Design the lower shell of a video antenna's housing. It stands high over the tail of a racing drone, in full sun, and takes knocks when the drone flips.

Use the antenna's axis and the shell's upper joint plane as datum. A sleeved stem of 5.6 mm comes up from below and ends 4.2 mm under the joint; the shell has to sit firmly on it. A thinner core goes on to the antenna's wire loops, which need a free radius of 13 mm at the joint. A ring closes the joint from above. It's 34.6 mm across, and its lip, 31.8 mm across, reaches 0.5 mm down into the shell and centres it.

The shell must pass 5.8 GHz with little loss, so keep it thin and even. It will be joined to the ring for good. 12,000 a year, −10 to 40 °C.

Sun and radio choose the material: ASA stands up to ultraviolet light and lets 5.8 GHz through. It's moulded, and it can be welded to a ring of the same plastic.

The shell is a shallow bowl, 34.4 mm across and 7.6 mm high with its neck, with walls of about 1.2 mm. The curved side stiffens it without ribs, which would make the wall uneven for the radio waves. Inside the rim the radius is 16 mm. That leaves 0.1 mm round the ring's lip and clears the wire loops by 3 mm. The flat rim, 1.2 mm wide, is the face for the weld.

A short neck grips the stem over 2.6 mm of height, with 0.05 mm all round for glue. It's 1.2 mm thick at its lower end, like the wall. All faces but the bore open toward the rim or the neck, and the bore runs straight along the axis, so the mould needs no slides. At 2.6 mm the bore is short enough to come off a polished pin without draft.

The model, in CadQuery:

```python
"""Mushroom bowl. z counts from the floor under the drone: the joint plane lies at BAND_Z, 107.8."""

import cadquery as cq

STEM_D = 5.6
CAP_D = 34.4
BOWL_Z = 101.6
BAND_Z = 107.8
SHELL = 1.2


def turned(profile):
    """A profile of (radius, z) or (radius, z, corner radius) revolved about z."""
    points = [corner[:2] for corner in profile]
    face = cq.Sketch().polygon(points + points[:1])
    for corner in profile:
        if len(corner) == 3:
            u, v, radius = corner
            face = face.vertices(cq.selectors.NearestToPointSelector((u, v, 0))).fillet(radius).reset()
    return cq.Workplane("XZ").placeSketch(face).revolve(360, (0, 0, 0), (0, 1, 0))


r, neck = CAP_D / 2, STEM_D / 2 + 0.05
bowl = turned([(neck, BOWL_Z - 1.4), (neck + 1.2, BOWL_Z - 1.4), (neck + 1.4, BOWL_Z), (11.6, BOWL_Z + 0.8, 10), (r - 0.2, BAND_Z - 2, 2), (r, BAND_Z), (r - SHELL, BAND_Z),
               (r - SHELL - 0.2, BAND_Z - 1.3), (11.2, BOWL_Z + 0.8 + SHELL, 9), (neck, BOWL_Z + SHELL)])

result = bowl
```
